- Rotating work surface of a tilting table for milling and boring machines: at least 360 mm across, run-out 0.03 mm.
- Work: M12 bolts in 14 mm T-slots; 100 kg flat, 50 kg upright; 2.5 kN of thrust anywhere.
- Interfaces, as depth below the surface and radius from the axis:
  - iron land that carries it: 48 mm deep, radius 185 to 202 mm, oiled at 192 mm
  - spindle: 54.97 mm pilot; 110 mm flange 38 mm deep, four M10 threads on 41 mm radius
  - degree ring, shrunk on: 392 mm bore, 29 to 47.6 mm deep; backed by a 3 mm radial pin, 33 mm deep, 165 degrees round from the T-slots' direction
  - worm wheel: 284 mm bore, top face 82.8 mm deep, six 9 mm holes on 152 mm radius; must be set true
  - clamp toe: reaches in to 175.3 mm radius and presses down 68 mm deep, with up to 10 kN
- Housing room below the land: 185 mm radius, less the worm: 53.9 mm across, its axis 94.8 mm deep and 200.6 mm from the table's axis.
- Coolant and chips. 40 a year.

Thrust may fall anywhere on the surface, so the 400 mm plate runs on the land near its rim, in contact from 185 to 196 mm radius. Only 4 mm overhangs. A small groove at 192 mm spreads the oil.

Grey iron slides well on the oiled iron land. The full-mould casting is turned, slotted and ground.

The disc is 38 mm thick, which leaves 15 mm under the 23 mm deep slots. Three T-slots lie 100 mm apart, crossed by one plain slot. They open at the rim and end 6 mm above the degree ring, so they do not cut it. Six fine circles help to centre work.

Below, a skirt carries the worm wheel on a 283.8 mm register. The 0.1 mm of play all round lets the wheel be set true before its screws are tightened. The skirt's lip reaches 182 mm radius, 3 mm clear of the housing, and is about 12 mm thick where it leaves the neck. Below, it slopes at 45 degrees to pass the worm, with 1.8 mm to spare. The clamp presses it straight down, so the setting is not pushed sideways.

The model, in CadQuery:

```python
"""Faceplate."""

import math
import cadquery as cq


def polar(r, angle, *z):
    return (r * math.cos(math.radians(angle)), r * math.sin(math.radians(angle)), *z)


PRESS = 0.04
WHEEL_FACE = 24
LAND = -48
OIL_R = 192
ECCENTRIC = 7
ECCENTRIC_ANGLE = 255
SLEEVE_W = -88
WORM_W = SLEEVE_W + polar(ECCENTRIC, ECCENTRIC_ANGLE)[1]
TABLE_R = 200
RIM_W = -29
RING_SEAT_R = 196
UNDERSIDE = -38
SLOT, SLOT_PITCH, SLOT_DEPTH, HEAD_W, HEAD_H = 14, 100, 23, 24, 10
CIRCLES, CIRCLE_W, CIRCLE_DEPTH = range(56, 180, 24), 0.8, 0.5
CENTRE_D = 55
CENTRE_SCREW_R = 41
SKIRT_R, SKIRT_BORE_R, REGISTER_R, WHEEL_SCREW_R, WHEEL_TOP = 172, 132, 142, 152, WORM_W + WHEEL_FACE / 2
CLOCKING = 0.1  # room to set the worm wheel true before its screws are tightened
NECK_R, LIP_R, LIP_W = 175, 182, -68  # the lip that the clamp bears on


def spin(points):
    return cq.Workplane("XZ").polyline(points).close().revolve(360, (0, 0, 0), (0, 1, 0))


FACEPLATE = [
    # outside, from the wheel's register up to the table
    (REGISTER_R - CLOCKING, WHEEL_TOP - 8),
    (REGISTER_R - CLOCKING, WHEEL_TOP),
    (SKIRT_R, WHEEL_TOP),
    (LIP_R, WHEEL_TOP + LIP_R - SKIRT_R),
    (LIP_R, LIP_W),
    (NECK_R, LIP_W),
    (NECK_R, LAND),
    (RING_SEAT_R + PRESS, LAND),
    (RING_SEAT_R + PRESS, RIM_W),
    (TABLE_R, RIM_W),
    (TABLE_R, -0.6),
    (TABLE_R - 0.6, 0),
    # inside, back down through the centre bore and the skirt
    (CENTRE_D / 2, 0),
    (CENTRE_D / 2, UNDERSIDE),
    (SKIRT_BORE_R - 6, UNDERSIDE),
    (SKIRT_BORE_R, UNDERSIDE - 6),
    (SKIRT_BORE_R, WHEEL_TOP - 8),
]
OIL_GROOVE = [(OIL_R - 1, LAND), (OIL_R, LAND + 1), (OIL_R + 1, LAND)]
T_SLOT = [
    (-SLOT / 2, 0),
    (-SLOT / 2, HEAD_H - SLOT_DEPTH),
    (-HEAD_W / 2, HEAD_H - SLOT_DEPTH),
    (-HEAD_W / 2, -SLOT_DEPTH),
    (HEAD_W / 2, -SLOT_DEPTH),
    (HEAD_W / 2, HEAD_H - SLOT_DEPTH),
    (SLOT / 2, HEAD_H - SLOT_DEPTH),
    (SLOT / 2, 0),
]
SLOTS = (-SLOT_PITCH, 0, SLOT_PITCH)
RING_PIN_ANGLE = 165


def circle_groove(r):
    return [(r - CIRCLE_W / 2, 0), (r, -CIRCLE_DEPTH), (r + CIRCLE_W / 2, 0)]


faceplate = spin(FACEPLATE)
for r in CIRCLES:
    faceplate = faceplate.cut(spin(circle_groove(r)))
faceplate = faceplate.cut(spin(OIL_GROOVE))

# T-slots along X, and one plain slot across them
t_slot = cq.Workplane("YZ").polyline(T_SLOT).close().extrude(TABLE_R + 1, both=True)
for y in SLOTS:
    faceplate = faceplate.cut(t_slot.translate((0, y, 0)))
faceplate = faceplate.cut(
    cq.Workplane("XY").rect(SLOT, 2 * TABLE_R + 2).extrude(-SLOT_DEPTH)
)

# spindle screws
faceplate = (
    faceplate.copyWorkplane(cq.Workplane("XY"))
    .polarArray(CENTRE_SCREW_R, 45, 360, 4)
    .cboreHole(11, 18, 11)
)

# wheel screws, M8: thread 19 deep, then the end of the tapping drill
wheel_screws = cq.Workplane("XY", origin=(0, 0, WHEEL_TOP)).polarArray(WHEEL_SCREW_R, 0, 360, 6)
faceplate = faceplate.cut(wheel_screws.circle(8 / 2).extrude(19, combine=False))
faceplate = faceplate.cut(wheel_screws.circle(6.7 / 2).extrude(19 + 3 * 1.25, combine=False))

# ring pin
ring_pin = cq.Plane(
    origin=polar(TABLE_R + 2, RING_PIN_ANGLE, RIM_W - 4),
    xDir=(0, 0, 1),
    normal=polar(-1, RING_PIN_ANGLE, 0),
)
faceplate = faceplate.cut(cq.Workplane(ring_pin).circle(3 / 2).extrude(15))

result = faceplate
```
